The lower covers of an indoor robot slide on horizontally and must then be held up and down along their inside, where no screwdriver reaches. Design the piece that does this.
- It joins a 3 mm ABS cover to the edge of a horizontal steel plate, 4 mm thick.
- Datum: the plate's underside, at the cover's inner face. The plate's edge lies about 5 mm in from there.
- The cover's wall leans inward by 1.4° towards the top. At six of the eight places it is also curved in plan, by up to 0.4 mm over a width of 24 mm. The shorter of the two covers ends 21 mm below the datum.
- Some positions are on the cover's flanks, where the plate's edge enters from the side.
- Vertical play: no more than 1 mm.
- It carries the cover's own weight and knocks from shoes and luggage.
- Eight per robot, 1,600 a year.

A jaw does the job without a screw: it slides over the plate's edge as the cover goes on. The opening is 4.5 mm for the 4 mm plate, which leaves 0.5 mm of play, and the jaw reaches 18 mm in, so about 13 mm of plate lies inside it. Both lips are 4 mm thick.

The mouth opens by 1.5 mm above and below over its first 4 mm. The same lead-in is cut at both sides, because on the flanks the plate comes in sideways.

A flange 24 mm wide, from 20 mm below the datum to 16 mm above, is bonded to the cover. Its back leans by the wall's 1.4°, so the adhesive film stays even from top to bottom. Across its width the back is flat and the wall is curved: on the front cover's flanks the film grows from under 0.1 mm at the edges to about 0.45 mm in the middle, so the adhesive must be one that fills such a gap. The flange tapers towards its ends.

Sintered PA12 suits a small shape with a slot, leaning back and chamfers on three sides. One shape serves all eight places and needs no tool.

CAD program (OpenSCAD, mm):

```openscad
// Skirt lug. A jaw that slides over the chassis plate's edge, with a lead-in ahead and at both sides.

$fn = 96;
eps = 0.01;

WALL = 3;  // formed ABS covers
SIDES = [-1, 1];
PLATE = 4;
CHASSIS_INSET = 8;
LUG_W = 24;
LUG_T = 4;
JAW_L = 18;
JAW_PLAY = 0.5;
WALL_LEAN = tan(1.4);

low = -20;
high = 16;
throat = CHASSIS_INSET - WALL - 1;
mouth = 1.5;

function xy(c) = [c[0], c[1]];
function unit(v) = v / norm(v);

// The arc of radius r that rounds corner p between its neighbours a and b.
function arc(a, p, b, r, steps = $fn / 4) =
    let (u = unit(a - p), v = unit(b - p),
         w = unit(u + v), n = unit(v - u),
         half = acos(u * v) / 2,
         centre = p + w * r / sin(half),
         sweep = 90 - half)
    [for (i = [0 : steps])
        let (t = sweep * (2 * i / steps - 1))
        centre + r * (n * sin(t) - w * cos(t))];

// A face through corners [u, v], rounded where a third number gives a radius.
module outline(corners) {
    count = len(corners);
    polygon([
        for (i = [0 : count - 1])
            let (c = corners[i])
            each len(c) > 2
                ? arc(xy(corners[(i + count - 1) % count]), xy(c),
                      xy(corners[(i + 1) % count]), c[2])
                : [c]
    ]);
}

module jaw() {
    rotate([90, 0, 0])
        linear_extrude(LUG_W, center = true)
            outline([
                [low * WALL_LEAN, low],
                [3, low],
                [throat, -JAW_PLAY - LUG_T, 2],
                [JAW_L, -JAW_PLAY - LUG_T],
                [JAW_L, -JAW_PLAY - mouth],
                [JAW_L - 4, -JAW_PLAY],
                [throat, -JAW_PLAY],
                [throat, PLATE],
                [JAW_L - 4, PLATE],
                [JAW_L, PLATE + mouth],
                [JAW_L, PLATE + LUG_T],
                [throat, PLATE + LUG_T, 2],
                [3.5, high],
                [high * WALL_LEAN, high]
            ]);
}

module side_lead_in(side) {
    edge = side * LUG_W / 2;
    inner = side * (LUG_W / 2 - 4);
    translate([throat, 0, 0])
        rotate([90, 0, 90])
            linear_extrude(JAW_L)
                outline([
                    [inner, -JAW_PLAY],
                    [edge, -JAW_PLAY - mouth],
                    [edge + side * eps, -JAW_PLAY - mouth],
                    [edge + side * eps, PLATE + mouth],
                    [edge, PLATE + mouth],
                    [inner, PLATE]
                ]);
}

difference() {
    jaw();
    for (side = SIDES)
        side_lead_in(side);
}
```
